- A ball screw about 500 mm long is held axially at its motor end. This part carries the far end in a measuring machine's X or Y axis.
- Datum: the shoulder where the thread ends, x = 0, with the thread toward -x; screw axis at z = 0.
- Bearing: 10 x 26 x 8 mm, fixed on the screw from x = 0 to 8. The screw ends at x = 11.
- The steel screw grows by some hundredths of a millimetre against the stone.
- Screw thread: 16 mm diameter.
- Seat: stone at z = -32, in a groove 90 mm wide; inserts where you want them.
- The moving slide passes over at z = +24.
- A rubber ring, 28 mm outside and 12 mm thick, is bonded to the face toward the thread. In an overrun the motor can push it with 1.4 kN, and with 4.2 kN for a moment.
- Needed: 300 a year.

The bearing must locate the screw sideways yet let it grow. Its 26 mm seat runs from x = -2 to the open end at 12, so the outer ring can slide 2 mm inward and 4 mm outward, far more than warmth asks. The screw's end stays inside.

Toward the thread a 4 mm lip closes the seat down to a 17.5 mm hole. That leaves a face for the rubber ring, with 0.75 mm of room round the screw.

The shape is an upside-down T, milled and bored from aluminium flat bar 18 mm thick. Its foot is 80 mm wide and 15 mm high, with an M6 screw on each side of the hump. The hump leaves 4 mm of wall beside the bearing and ends at z = +19, 5 mm under the slide. A peak of 4.2 kN at 32 mm height, over the 9 mm from screws to edge, pulls each of the two screws with 7.5 kN. An M6 of class 8.8 bears that; the inserts' hold in the stone is to be tested.

The part in CadQuery (millimetres):

```python
"""End support."""

import cadquery as cq

SIDES = (-1, 1)
CLEARANCE = {2: 2.4, 3: 3.4, 4: 4.5, 5: 5.5, 6: 6.6, 8: 9, 10: 11}
LEAD_IN = 0.5

# The screw lies along x, its thread ends at the far shoulder at 0, the motor lies at -x, and the load at +z.
d = 16
floating = (10, 26, 8)  # bore, outside, width of the bearing
height = 32  # of the axis over the seat
crest = 21  # of the housings over the axis
width = 80
bolt = 6

SUPPORT_LIP = 6
SUPPORT_T = 18

grip = 15
half, shoulder, far = width / 2, floating[1] / 2 + 4, SUPPORT_T - SUPPORT_LIP
seat = grip - height
top = crest - 2

part = (
    cq.Workplane("YZ", origin=(-SUPPORT_LIP, 0, 0))
    .polyline([
        (half, -height), (half, seat), (shoulder, seat), (shoulder, top),
        (-shoulder, top), (-shoulder, seat), (-half, seat), (-half, -height),
    ])
    .close()
    .extrude(SUPPORT_T)
)
part = part.edges("|X and >Z").fillet(4)
part = (
    part.edges("|X")
    .edges(cq.selectors.BoxSelector(
        (-SUPPORT_LIP - 1, -shoulder - 1, seat - 1),
        (far + 1, shoulder + 1, seat + 1),
    ))
    .fillet(3.5)
)

# A seat with a lead-in at its mouth.
part = (
    part.copyWorkplane(cq.Workplane("YZ", origin=(far, 0, 0)))
    .circle(floating[1] / 2)
    .cutBlind(-(far + 2))
)
part = (
    part.faces(">X")
    .edges("%CIRCLE")
    .edges(cq.selectors.RadiusNthSelector(-1))
    .chamfer(LEAD_IN)
)
part = (
    part.copyWorkplane(cq.Workplane("YZ", origin=(far, 0, 0)))
    .circle((d + 1.5) / 2)
    .cutBlind(-SUPPORT_T)
)

part = (
    part.copyWorkplane(cq.Workplane("XY", origin=(0, 0, seat)))
    .pushPoints([(SUPPORT_T / 2 - SUPPORT_LIP, side * (half - bolt - 2)) for side in SIDES])
    .circle(CLEARANCE[bolt] / 2)
    .cutBlind(-grip)
)

result = part
```
